The underside of a vacuum gripper's chamber carries all its suction cups. Datum: the face's centre, x along the length.

- Cups: 45 fittings with 13.06 mm press seats, pulled down with up to 29 N each. Rows lie 44.5 mm apart. Those at y = -111.25, -22.25 and 66.75 have eight, those at -66.75, 22.25 and 111.25 have seven, all at 50.4 mm pitch and centred on x = 0.
- The moulded plastic shell above has an opening of 394 x 274 mm with 2 mm corner radii. Its length scatters from piece to piece.
- M4 screws go into the shell at (±50.4 and ±100.8, ±44.5), (±183.8, ±44.5) and (±37.8, ±113.4 and ±183.8, ±123.8).
- Posts of the shell support the part every 50.4 x 44.5 mm.
- A foam seal 6 mm wide is stuck on, centred on a 385 x 265 mm frame.
- Vacuum: -60 kPa above.

Forty-five press fits need a material that doesn't creep, so I choose aluminium sheet, 3 mm thick. The widest span is 89 mm, between screws at the short edges. Taken as a simply supported strip, it bends with 6 x (0.06 x 89² / 8) / 3² = 40 MPa, or about 53 MPa across the cup holes, which is low for 5052-H32.

The outline of 392.4 x 272.4 mm leaves about 0.75 mm to the shell all round. Only the four screw holes nearest the centre are close, at 4.5 mm, and they place the part. The other twenty are 5.3 mm, so that the long moulding may vary.

A laser cuts the outline and all the holes in one go. It leaves stock in the 13 mm seats, which are then reamed to H7 for the press fit.

CAD program (build123d, mm):

```python
"""Floor plate."""

from build123d import *

CLEARANCE = {2: 2.2, 3: 3.4, 4: 4.5, 5: 5.5, 6: 6.6}
CUP_PITCH, ROW_PITCH, ROWS, CUPS_IN_ROW = 50.4, 44.5, 6, 8
CUPS = [((i - (CUPS_IN_ROW - 1 - row % 2) / 2) * CUP_PITCH, (row - (ROWS - 1) / 2) * ROW_PITCH)
        for row in range(ROWS) for i in range(CUPS_IN_ROW - row % 2)]
NIPPLE_SEAT = 13
FLOOR_L, FLOOR_W, FLOOR_T, FLOOR_R = 392.4, 272.4, 3, 3
SEAL_L = 385
SEAL_W = 265
BOSS_INSET = 8.7  # of the outer screws from the seal
EDGE_X, EDGE_Y = SEAL_L / 2 - BOSS_INSET, SEAL_W / 2 - BOSS_INSET
FLOOR_SCREWS = sorted({(sx * x, sy * y) for sx in (-1, 1) for sy in (-1, 1) for x, y in (
    (0.75 * CUP_PITCH, EDGE_Y), (2.25 * CUP_PITCH, EDGE_Y), (EDGE_X, EDGE_Y), (EDGE_X, ROW_PITCH),
    (2 * CUP_PITCH, ROW_PITCH), (CUP_PITCH, ROW_PITCH))})
LOCATING_SCREWS = [(x, y) for x, y in FLOOR_SCREWS if abs(x) == CUP_PITCH]  # their close holes centre the floor
FLOOR_HOLE_D = 5.3  # the other holes are wide, for the scatter of the long moulding

with BuildPart() as floor:
    with BuildSketch():
        RectangleRounded(FLOOR_L, FLOOR_W, FLOOR_R)
        for places, d in ((CUPS, NIPPLE_SEAT), (LOCATING_SCREWS, CLEARANCE[4]), (set(FLOOR_SCREWS) - set(LOCATING_SCREWS), FLOOR_HOLE_D)):
            with Locations(*places):
                Circle(d / 2, mode=Mode.SUBTRACT)
    extrude(amount=FLOOR_T)

result = floor.part
```
